A plastic rim on top of a delivery robot carries a food bin and the lid's seal. This part holds the rim at its height above the body's plastic roof, at six places.

- Roof to underside of rim: 5.5 mm.
- At two of the places an M4 screw passes through and is tightened into the roof. At the other four there is no screw. All six parts are glued to the underside of the rim before it goes onto the robot.
- At those four, the roof's edge is 6 mm from the part's axis on one side, and an LED strip 5.5 mm on the other.
- Load: 120 N from bin and food, at worst all on one place, besides the screw's pull.
- The height must not settle over the years, or the lid's seal loses its squeeze.
- One design for all six places, so 1,200 a year.

A short round sleeve serves all six places, with or without a screw: where there is none, the glue on its upper end keeps it in place. It is turned from 6061-T6 bar, since a plastic sleeve would creep under the screw and let the rim sink. Aluminium also stays clean in damp air.

The length is the gap itself, 5.5 mm. The outside is 10 mm, nearly the most that fits: it stays 1 mm inside the roof's edge and 0.5 mm from the LED strip. The bore of 4.3 mm passes an M4 screw and keeps the end face large. Inside its chamfer that face has about 55 mm², so even the whole 120 N presses on the plastic with only about 2 MPa.

The outer edges have 0.3 mm chamfers, so they don't cut into rim or roof.

CAD program (build123d, mm):

```python
"""Rim spacer."""

from build123d import *

BODY_TOP = 490
ROOF_Z = BODY_TOP + 5
RIM_TOP, RIM_WALL = 503, 2.5
RIM_SPACER = (4.3, 10, RIM_TOP - RIM_WALL - ROOF_Z, 0.3)


def outline(points, plane=Plane.XY):
    """A polygon; a third number rounds that corner."""
    with BuildSketch(plane) as sketch:
        turn = sum(a[0] * b[1] - a[1] * b[0] for a, b in zip(points, [*points[1:], points[0]]))
        Polygon(*[p[:2] for p in (points if turn > 0 else points[::-1])], align=None)
        for x, y, radius in (p for p in points if len(p) == 3):
            fillet(sketch.vertices().sort_by_distance((x, y, 0))[0], radius)
    return sketch.sketch


def turned(points):
    """A solid of revolution about z from (radius, z) points."""
    with BuildPart() as part:
        revolve(outline(points, Plane.XZ), Axis.Z)
    return part.part


def sleeve(bore, outside, length, edge):
    """A plain sleeve with its outer edges broken."""
    r = outside / 2
    return turned([(bore / 2, 0), (r - edge, 0), (r, edge), (r, length - edge), (r - edge, length), (bore / 2, length)])


result = sleeve(*RIM_SPACER)
```
